A pallet wrapper's portal is welded from rectangular steel tube. Where a beam meets a post, the corner needs a stiffener underneath.

- Datum: the inner corner, where the post's face meets the beam's underside at 90 degrees. Both faces are at least 139.7 mm wide. Under the roof's long beams the post's face is 203.2 mm wide, and the beam is flush with one edge of it.
- The corner carries 0.7 kNm either way, reversing whenever a trolley on the roof starts or stops (1.3 kN at 4.1 m, shared by four posts, top and bottom).
- Along the beam, a moving plate comes within 210 mm of the post.
- Down the post, another beam begins 321 mm below the corner.
- The frame is painted after welding and stands in a dusty, wet hall.
- One pattern for all corners; 1,200 a year.

A flat gusset would load only the middle of each tube's thin wall. I want two cheeks near the tubes' side walls and a web joining them, and a piece of rectangular tube has all three already. Two saw cuts at right angles to each other, 60 and 30 degrees from square, turn 177.8 x 127 x 3 S235 tube into a wedge. Its fourth wall falls away, because the wedge is only 150 mm deep.

The legs come out at 300 mm down the post and 173 mm along the beam. That leaves 21 mm to the lower beam and 37 mm to the moving plate. The 127 mm width leaves 6 mm each side on a 139.7 face, where the weld fills the tube's rounded corner. On a 203.2 face only one cheek stands near a side wall. The other is 70 mm in from the far edge, and bears on the post's thin wall there, as the beam's own side does.

If the knee took the whole moment, its web would carry 0.7 kNm / 0.15 m = 4.7 kN on 127 x 3 mm, or 12 MPa. That is low enough for a load that reverses all day.

CAD program (CadQuery, mm):

```python
"""Knee. A wedge sawn from tube: a web and two triangular cheeks.

The tube lies along z, with its axis through the origin. The corner between post and beam is at x = 61.1, z = 0.
From there the post's face slants toward -z and the beam's underside toward +z, and both end at the web, on the -x side.
"""

import math
import cadquery as cq

KNEE_TUBE = (177.8, 127, 3)
KNEE_DEPTH, KNEE_ANGLE = 150, 30
KNEE_AXIS = KNEE_TUBE[0] / 2 - KNEE_DEPTH


def tube_along_z(width, height, wall, length):
    outside = cq.Workplane("XY").box(width, height, length).edges("|Z").fillet(2 * wall)
    inside = cq.Workplane("XY").box(width - 2 * wall, height - 2 * wall, length).edges("|Z").fillet(wall)
    return outside.cut(inside)


KNEE_MITRES = (90 - KNEE_ANGLE, -KNEE_ANGLE)
KNEE_ENDS = [KNEE_AXIS * math.tan(math.radians(mitre)) for mitre in KNEE_MITRES]

# The saw cuts meet at the corner and run out past the web
width, height, wall = KNEE_TUBE
low, high = (
    (-width, end - width * math.tan(math.radians(mitre)))
    for end, mitre in zip(KNEE_ENDS, KNEE_MITRES)
)
wedge = cq.Workplane("XZ").polyline([(-KNEE_AXIS, 0), high, low]).close().extrude(height, both=True)

result = tube_along_z(width, height, wall, 1200).intersect(wedge)
```
